As a toy frog rolls, its left rear wheel carries this lower leg and foot round on a crank pivot, and the leg pushes the knee up and down. From the crank pivot, the knee pivot is 60.5 mm away. Both are 5 mm steel bushes that stand 9.5 mm out beyond a flange at the leg's inner side, each under a screw head 8 mm wide and 2.4 mm high. The crank pivot comes down to 19 mm above the floor, with the leg upright, and the foot must stay at least 4 mm clear. Sideways pulls of 90 N between the pivots are to be expected from a child, and bare hands touch every edge. Yearly quantity: 50,000.

The leg is a flat link with a foot, so it is routed from 12 mm beech board with the grain from knee to crank. Pulled sideways midway between the pivots, its narrowest part, about 11 mm, sees 90 × 60.5/4 over 264 mm³, or 5 MPa.

Both pivots are alike: a 5.5 mm bore, and on the outer face a recess 8.5 mm wide and 3 mm deep that sinks the screw head. The 9 mm of wood left runs on the 9.5 mm barrel with 0.5 mm of side play. The recesses make this a left-hand piece.

The foot circles with the crank, so its heel is rounded to 9 mm almost about the pivot. It reaches only 8 mm below it, and stays 11 mm off the floor. The toe runs about 20 mm forward and has a 5 mm radius, so there is no thin tip to break. The edges are rounded to 1.5 mm.

CAD program (CadQuery, mm):

```python
"""Left shin."""

import cadquery as cq

EDGE = 1.5  # radius on the edges of boards and wheels
PLAY = 0.5  # running play in wood, on a diameter or along a bush
LINK_T = 12
SHIN_L = 60.5  # crank pivot to knee pivot; the upper leg, at its lowest, leaves 13 mm for a finger over the rear wheel's tyre
SHIN = [(-8, SHIN_L + 8, 7.5), (-4.5, 27.5, 4), (-12.5, 25.5, 7), (-21, 3, 5), (12, -15.5, 9), (6.5, 29, 60), (8, SHIN_L + 8, 7.5)]  # about the crank
BUSH_D = 5
BUSH_L = 11
FLANGE_T = 1.5
RECESS_D = 8.5
RECESS_DEPTH = LINK_T - (BUSH_L - FLANGE_T - PLAY)


def outline(corners):
    """A face from its corners, each rounded to its radius."""
    points = [corner[:2] for corner in corners]
    sketch = cq.Sketch().polygon(points + points[:1])
    for x, y, radius in corners:
        if radius:
            sketch.reset().vertices(cq.selectors.NearestToPointSelector((x, y, 0))).fillet(radius)
    return sketch.reset()


shin = (
    cq.Workplane("XY", origin=(0, 0, -LINK_T / 2))
    .placeSketch(outline(SHIN))
    .extrude(LINK_T)
    .faces("|Z")
    .edges()
    .fillet(EDGE)
    .faces(">Z")
    .workplane(origin=(0, 0, 0))
    .pushPoints([(0, y) for y in (0, SHIN_L)])
    .cboreHole(BUSH_D + PLAY, RECESS_D, RECESS_DEPTH)
)

result = shin
```
